Needed: 20 a year of the part that carries a landing foot on a small indoor airship weighing 365 g in all.

The datum is its upper end, at the hip. From there it runs outward, 30° below level.

- A rib 3 mm thick lies along its underside over the first 46 mm. A tab on the rib, 3 mm thick and 3 high, stands up from 24 to 36 mm along and locates the part.
- The foot has a socket 12.3 mm wide and 3.3 high. It takes the last 10 mm, and its floor is 112 mm from the datum.
- A hard landing pushes the foot straight up with 11 N.
- The craft floats, so weight must be low.
- Use is indoors and dry.

A landing lifts this part off its rib, so the glue round the tab has to hold it down. The worst section is at the outer end of the tab's slot. The foot is 76 mm further along, or 66 mm measured level, so 11 N gives 11 × 66 = 726 N·mm there.

The socket and the tab both suit a 3 mm sheet, so I cut the leg from 3 mm birch plywood on the laser, with the face grain along the leg. At 18 mm wide the slot leaves 14.7 mm, so the section modulus is 14.7 × 3² / 6 = 22 mm³ and the stress 33 MPa. Three-ply birch breaks at about 60 MPa along its face grain, so it carries that, but at only about 10 MPa across it: a leg cut crosswise from the sheet would snap. At the socket's 12 mm width it would be 56 MPa, so the full 18 mm runs as far as the rib's end. From there the leg tapers to 12 mm as the bending moment falls, and the last 10 mm are parallel to fill the socket.

One slot, 3.3 × 12.3 mm, drops over the rib's tab. It sets the leg's position along the rib and leaves 0.3 mm for glue.

The model, in CadQuery:

```python
"""Leg."""

import cadquery as cq

PLY, SLOT = 3, 3.3
PLAY = SLOT - PLY
LEG_LENGTH = 112
LEG_ROOT = 18
LEG_TIP = 12
RIB_LENGTH = 46
RIB_TAB_AT = 24
RIB_TAB = 12
FOOT_GRIP = 10

half = [(LEG_ROOT / 2, 0), (LEG_ROOT / 2, RIB_LENGTH), (LEG_TIP / 2, LEG_LENGTH - FOOT_GRIP), (LEG_TIP / 2, LEG_LENGTH)]

result = (
    cq.Workplane("XY")
    .polyline(half + [(-x, y) for x, y in half[::-1]])
    .close()
    .moveTo(0, RIB_TAB_AT + RIB_TAB / 2)
    .rect(SLOT, RIB_TAB + PLAY)
    .extrude(PLY)
)
```
